- Top surface of a floor-standing freeze dryer. Spills must run off it or stay on it, not enter the cabinet.
- Datum: centre of the trap's mouth, z = 0 on the steel deck below; mm.
- The deck is 457.6 wide and 497.6 deep. Screws can come up through it at (±175, ±205). The cabinet holds 230 V gear, and an earth lead for the top comes up at (0, 197).
- A plastic ring round the mouth, 278 bore and 302 outside, carries the inner edge at z = 10.
- The trap's cold rim, 272 across, stands in the mouth. A silicone joint 3 wide goes round it; metal must not touch it.
- The cabinet's panels measure 460 x 500 outside and end at z = -22.8. The gap between them and the deck has to be covered.
- Somebody may lean on an edge with 500 N.
- Wiped with water and mild detergent.
- 300 a year.

Water, detergent and a cold wet rim in the middle call for 304 steel, here 1.2 mm sheet, laser cut and bent.

The only hole through the top is the mouth, 278 mm across, which leaves 3 mm for the silicone. The screws come from below into bushes welded underneath, so no screw hole can leak. An M4 stud for the earth lead is welded underneath too, at (0, 212).

All four edges turn down 32 mm. The skirt ends 2 mm above the panels and stands 0.5 mm outside them, to lead drips down their outer faces. But 0.7 mm of the skirt's edge lies over the panels' own, so drips would creep in behind them if those 2 mm stayed open. Once the panels are on, silicone fills the 2 mm all round. It has to be cut to take a panel off, and laid anew afterwards. Inside, the skirt clears the deck by 0.5 mm a side. Below the bends the skirts run on to the corners and meet there in a 0.2 mm joint. The bends themselves stop 2.6 mm short of each corner, and a hole 2.6 mm square would let spills into the cabinet. So all four corners are welded shut, from the top to the skirt's lower edge, and ground flush.

The skirt also stiffens the edge. Between screws 410 mm apart, a lean gives 500 x 410 / 4 = 51,250 N mm. The skirt alone has 1.2 x 32² / 6 = 205 mm³, hence 250 MPa, above the yield point of 304. The top sheet takes a share, but the screws stand 55.5 mm inside that edge. Half the lean gives 250 x 55.5 = 13,875 N mm at each, and 100 mm of flat sheet has 100 x 1.2² / 6 = 24 mm³, hence 578 MPa: the edge would stay bent. So the deck's designer is asked for plastic strips 20 wide and 10 thick, glued to the deck 5 mm in from its four edges. They carry the top to 6.7 mm from its own edge. There the whole lean gives 500 x 6.7 = 3,350 N mm, and on the same 100 mm of sheet 140 MPa, below the yield point. The lean is to be tested with them. The model below is the sheet with its corners welded; the silicone under the skirt, the plastic strips, the welded bushes and the earth stud are pieces of their own.

The part in CadQuery (millimetres):

```python
"""Worktop. Here z = 0 is its upper face, 11.2 above the deck."""

import cadquery as cq

HALF_W = 230
HALF_D = 250
SKIN = 1.2
SKIRT, OVERHANG, MOUTH_HOLE = 32, 0.5, 278
ON = (True, True, False)


def bent(plane, half, t):
    """Section of a sheet bent down into a skirt at both ends."""
    r = 2 * t
    return (
        cq.Workplane(plane)
        .moveTo(half, -SKIRT)
        .lineTo(half, -r)
        .tangentArcPoint((half - r, 0), relative=False)
        .lineTo(-half + r, 0)
        .tangentArcPoint((-half, -r), relative=False)
        .lineTo(-half, -SKIRT)
        .lineTo(-half + t, -SKIRT)
        .lineTo(-half + t, -r)
        .tangentArcPoint((-half + r, -t), relative=False)
        .lineTo(half - r, -t)
        .tangentArcPoint((half - t, -r), relative=False)
        .lineTo(half - t, -SKIRT)
        .close()
    )


x, y, inset, gap = HALF_W + OVERHANG, HALF_D + OVERHANG, 2 * SKIN, 0.2
top = bent("XZ", x, SKIN).extrude(y - inset - gap, both=True)
top = top.union(bent("YZ", y, SKIN).extrude(x - inset - gap, both=True))

# below the bends the skirts run on and close the corners
skirts = cq.Workplane("XY", origin=(0, 0, -SKIRT))
top = top.union(
    skirts.pushPoints([(0, y - SKIN / 2), (0, -y + SKIN / 2)])
    .box(2 * x, SKIN, SKIRT - inset - gap, centered=ON)
)
top = top.union(
    skirts.pushPoints([(x - SKIN / 2, 0), (-x + SKIN / 2, 0)])
    .box(SKIN, 2 * y, SKIRT - inset - gap, centered=ON)
)

# at the bends a weld fills each corner, ground flush with them
weld = 2 * (inset + gap)
blank = skirts.box(2 * x, 2 * y, SKIRT, centered=ON).faces(">Z").edges().fillet(2 * SKIN)
top = top.union(
    cq.Workplane("XY")
    .pushPoints([(x, y), (-x, y), (-x, -y), (x, -y)])
    .box(weld, weld, weld)
    .intersect(blank)
)

result = top.faces(">Z").workplane(origin=(0, 0, 0)).hole(MOUTH_HOLE)
```
